Grippers bolt to this part, which turns with the last reducer of a palletizing robot. Taking the reducer's output face as zero, it has a 140 mm rim to centre on and 12 M10 threads on a 122 mm circle; the fixed case starts 4 mm behind that face and reaches out to 162 mm, with screw heads 5 mm behind it further out. The tool side, 20 mm ahead, follows ISO 9409-1: M10 threads on a 160 mm circle, a 100 mm pilot and a 10 mm pin. A hard stop puts 5.7 kN 0.3 m ahead of the tool face, the drive twists with up to 2.5 kN m, and a 6 mm pin laid across the rim, 98 mm from the axis, must show the zero position. We build 400 a year in dusty halls.

Customers will change grippers often, so the threads have to last. Tempered 42CrMo4 suits them, and since almost everything is round, the part is turned from a ring.

A rim reaches 3 mm behind the reducer's face. It centres the flange on the 140 mm edge, stays 1 mm clear of the fixed case, and lets the eleven tool threads run through 23 mm of steel. The twelfth place on the circle holds the reamed 10 mm pin hole. The threads are open at the back, and the fixed case is only 1 mm away there: a gripper screw that goes in more than 24 mm can press on it and jam the axis. So "M10, max. 22 mm deep" is laser-marked on the flange's outside, in 6 mm letters on the band next to the tool face. A screw at that limit stays 2 mm clear of the case.

The twelve fixing screws sit in 11 mm deep counterbores, so their heads stay below the tool face. They are turned by 15° from the tool threads, which leaves over 12 mm between the holes. At the screwed joint, the hard stop's 5.7 kN x 0.32 m = 1.8 kN m adds 4 x 1.8 / (12 x 0.122) = 4.9 kN to the most loaded screw, and the twist asks 3.4 kN of grip from each.

The outside is 196 mm across, so a 6 mm groove in its edge takes half of the zero pin.

CAD program (CadQuery, mm):

```python
"""Tool flange. z runs from the wrist centre toward the tool: the reducer's output face lies at z = 220, the tool face at z = 240."""

import cadquery as cq

FLANGE_X = 240  # wrist centre to the tool flange
LEAD = 0.8  # lead-in chamfer of seats and spigots
CLEAR = {3: 3.4, 4: 4.5, 5: 5.5, 6: 6.6, 8: 9, 10: 11, 12: 13.5, 16: 17.5, 24: 26}
GROOVE_D = 6

A6_OUT_X = 220
TOOL_FLANGE_D, TOOL_PILOT_D, TOOL_CIRCLE_D = 196, 100, 160  # ISO 9409-1-160
TOOL_FLANGE_BOLTS_D, A6_GROOVE = 122, (0, TOOL_FLANGE_D / 2)
BACK_X = A6_OUT_X - 3
EDGE = 1.5

# (diameter, height), both rising
outside = [
    (TOOL_FLANGE_D - 2 * EDGE, BACK_X),
    (TOOL_FLANGE_D, BACK_X + EDGE),
    (TOOL_FLANGE_D, FLANGE_X - 15),
    (TOOL_FLANGE_D - 3, FLANGE_X - 15),
    (TOOL_FLANGE_D - 3, FLANGE_X - 12),
    (TOOL_FLANGE_D, FLANGE_X - 12),
    (TOOL_FLANGE_D, FLANGE_X - EDGE),
    (TOOL_FLANGE_D - 2 * EDGE, FLANGE_X),
]
inside = [
    (140 + 2 * LEAD, BACK_X),
    (140, BACK_X + LEAD),
    (140, A6_OUT_X),
    (80, A6_OUT_X),
    (80, FLANGE_X - 8),
    (TOOL_PILOT_D, FLANGE_X - 8),
    (TOOL_PILOT_D, FLANGE_X - LEAD),
    (TOOL_PILOT_D + 2 * LEAD, FLANGE_X),
]

flange = (
    cq.Workplane("XZ")
    .polyline([(d / 2, z) for d, z in outside + inside[::-1]])
    .close()
    .revolve(360, (0, 0, 0), (0, 1, 0))
)

# groove in the rim
flange = (
    flange.copyWorkplane(cq.Workplane("XY", origin=(0, 0, FLANGE_X)))
    .pushPoints([A6_GROOVE])
    .hole(GROOVE_D, clean=False)
)

# flange screws
flange = (
    flange.copyWorkplane(cq.Workplane("XY", origin=(0, 0, FLANGE_X)))
    .polarArray(TOOL_FLANGE_BOLTS_D / 2, 15, 360, 12)
    .cboreHole(CLEAR[10], 17.5, 11, clean=False)
)

# tool screws
# laser-mark the outside "M10, max. 22 mm deep": the fixed case is 24 behind the tool face
flange = (
    flange.copyWorkplane(cq.Workplane("XY", origin=(0, 0, FLANGE_X)))
    .polarArray(TOOL_CIRCLE_D / 2, 30, 300, 11)
    .hole(10, clean=False)
)

# locating pin: reamed 12 deep, drilled 1 deeper
flange = (
    flange.copyWorkplane(cq.Workplane("XY", origin=(0, 0, FLANGE_X)))
    .pushPoints([(TOOL_CIRCLE_D / 2, 0)])
    .hole(10, 12, clean=False)
    .pushPoints([(TOOL_CIRCLE_D / 2, 0)])
    .hole(9.8, 13, clean=False)
)

result = flange
```
